This wheel drives a long thin shaft that runs inside a tube through a robot's forearm. Tube and shaft turn at different speeds.

Datum is the face of the shaft's ball bearing, flush with the end of the tube. The bearing's inner ring is 18 mm across and its outer ring begins at 21 mm. From there the shaft stands out 13.5 mm, 12 mm in diameter, with a 4 × 4 × 10 mm key sunk 2.5 mm and an M4 thread in its end for a 16 mm washer. A housing wall stands 16 mm from the datum, with a 26 mm recess, 5 mm deep, for the screw.

The driving pinion has 44 teeth, module 1.5, 20° pressure angle, at 81 mm centres, and covers 0 to 14 mm. Peak torque on the shaft is 10 N m, speed 3,440 rpm, in oil. One per robot, 1,000 a year.

The centres fix the teeth: 2 × 81 / 1.5 − 44 = 64.

The wheel must press on the bearing's inner ring yet stay off the tube, which turns at its own speed. A hub 19 mm across and 2 mm high does both. It clears the outer ring and holds the toothed disc 2 mm from the tube's end. The disc is 12 mm wide, so the whole wheel is 14 mm long. That leaves 2 mm to the housing wall and puts the outer face 0.5 mm past the shaft's end, where the washer can clamp it.

The key carries 10 / 0.006 = 1,700 N. At this size the teeth are lightly loaded, but they run fast and reverse often. I take 16MnCr5: turned, hobbed, case hardened, and ground in the bore and on the flanks.

The part in build123d (millimetres):

```python
"""Shaft wheel. z = 0 is its outer face, toward the housing wall; the end of its hub, at z = 14, lies on the bearing's face, the brief's datum."""

import math
from collections import namedtuple
from functools import cache
from build123d import *

UP = (0, 0, 1)
FORE = (1, 0, 0)
LEFT = (0, 1, 0)
EDGE, SMALL_EDGE = 0.5, 0.2  # chamfers on turned edges, and on low shoulders
KEY = {12: (4, 4, 2.5), 16: (5, 5, 3), 22: (6, 6, 3.5), 28: (8, 7, 4), 30: (6, 4, 2.5)}  # DIN 6885 by shaft: width, height, depth in the shaft
KEY_ROOM = 0.3


def evenly(count, start=0.0):
    return tuple(start + 360 * k / count for k in range(count))


def polar(radius, angle):
    return radius * math.cos(math.radians(angle)), radius * math.sin(math.radians(angle))


PRESSURE_ANGLE = 20
BACKLASH = 0.1
Gear = namedtuple("Gear", "module teeth width backlash", defaults=[BACKLASH])
SHAFT_WHEEL = Gear(1.5, 64, 12)
Turned = namedtuple("Turned", "outer bore", defaults=[()])
SHAFT_WHEEL_BLANK = Turned([(99, 12), (19, 2)], [(12, 14)])


def facing(at, way, turn=0):
    """A place whose z points along way."""
    return Plane(tuple(at), x_dir=LEFT if way[0] else FORE, z_dir=way).location * Rot(0, 0, turn)


def at_z(z):
    return Plane.XY.offset(z)


def corners(u0, u1, v0, v1):
    return [(u0, v0), (u1, v0), (u1, v1), (u0, v1)]


def outline(points, radius=0):
    with BuildSketch() as sketch:
        with BuildLine():
            Polyline(*points, close=True)
        make_face()
        if radius:
            fillet(sketch.vertices(), radius)
    return sketch.sketch.face()


def prism(plane, points, low, high, radius=0):
    return Solid.extrude(plane(low) * outline(points, radius), plane(high).origin - plane(low).origin)


def revolved(profile, at=(0, 0, 0), way=UP):
    """A solid of revolution from (radius, height) points."""
    return facing(at, way) * Solid.revolve(Plane.XZ * outline(profile), 360, Axis.Z)


def stepped(steps, inside=False):
    """The (radius, z) line along a turned piece's outside or bore, with its sharp edges chamfered."""
    sign, line, z = -1 if inside else 1, [], 0
    for k, (d, length) in enumerate(steps):
        rises = (sign * (d - steps[n][0]) / 2 if 0 <= n < len(steps) else d for n in (k - 1, k + 1))
        first, last = (0 if rise < 0 else SMALL_EDGE if EDGE < rise < 1.2 else EDGE for rise in rises)
        line += [(d / 2 - sign * first, z), (d / 2, z + first)] if first else [(d / 2, z)]
        z += length
        line += [(d / 2, z - last), (d / 2 - sign * last, z)] if last else [(d / 2, z)]
    return list(dict.fromkeys(line))


def length_of(piece):
    return sum(length for _, length in piece.outer)


def turned(piece):
    bore = stepped(piece.bore, inside=True) if piece.bore else [(0, 0), (0, length_of(piece))]
    return revolved(stepped(piece.outer) + bore[::-1])


def machine(cuts):
    """Takes the listed cuts out of the part that is being built."""
    for cut in cuts:
        tool = cut.shape()
        add([facing(spot, cut.way) * tool for spot in cut.spots], mode=Mode.SUBTRACT)


def key_top(shaft):
    """From the axis to the top of the key."""
    return shaft / 2 + KEY[shaft][1] - KEY[shaft][2]


def hub_keyway(shaft, low, high):
    return prism(at_z, corners(0, key_top(shaft) + KEY_ROOM, -KEY[shaft][0] / 2, KEY[shaft][0] / 2), low, high)


def half_tooth(module, teeth, radius, backlash):
    """Half the angle that an involute tooth takes up at a radius."""
    angle = math.radians(PRESSURE_ANGLE)
    there = math.acos(min(1, module * teeth / 2 * math.cos(angle) / radius))
    return math.degrees((math.pi / 2 - backlash / module) / teeth + math.tan(angle) - angle - math.tan(there) + there)


def tooth_gaps(gear):
    """What the hob takes out; a tooth stands on +x."""
    m, z = gear.module, gear.teeth
    root, tip = m * (z / 2 - 1.25), m * (z / 2 + 1.1)
    start = max(m * (z / 2 - 1), m * z / 2 * math.cos(math.radians(PRESSURE_ANGLE)))
    flank = [polar(r, 180 / z - half_tooth(m, z, r, gear.backlash)) for r in (start, (start + tip) / 2, tip)]
    other = [(x, -y) for x, y in flank]
    foot = flank[0][1] - 0.2 * m
    with BuildSketch() as gap:
        with BuildLine():
            ThreePointArc(*flank)
            Line(flank[-1], other[-1])
            ThreePointArc(*other)
            Polyline(other[0], (root, -foot), (root, foot), flank[0])
        make_face()
    one = Solid.extrude(gap.sketch.face(), (0, 0, gear.width))
    return [Rot(0, 0, a) * one for a in evenly(z, 180 / z)]


def spur_gear(blank, gear, cuts=()):
    """A turned blank with its teeth, and with screw holes or else a keyway."""
    with BuildPart() as part:
        add(turned(blank))
        add(tooth_gaps(gear), mode=Mode.SUBTRACT)
        machine(cuts)
        if not cuts:
            add(hub_keyway(blank.bore[0][0], 0, length_of(blank)), mode=Mode.SUBTRACT)
    return part.part


@cache
def make_shaft_wheel():
    return spur_gear(SHAFT_WHEEL_BLANK, SHAFT_WHEEL)


result = make_shaft_wheel()
```
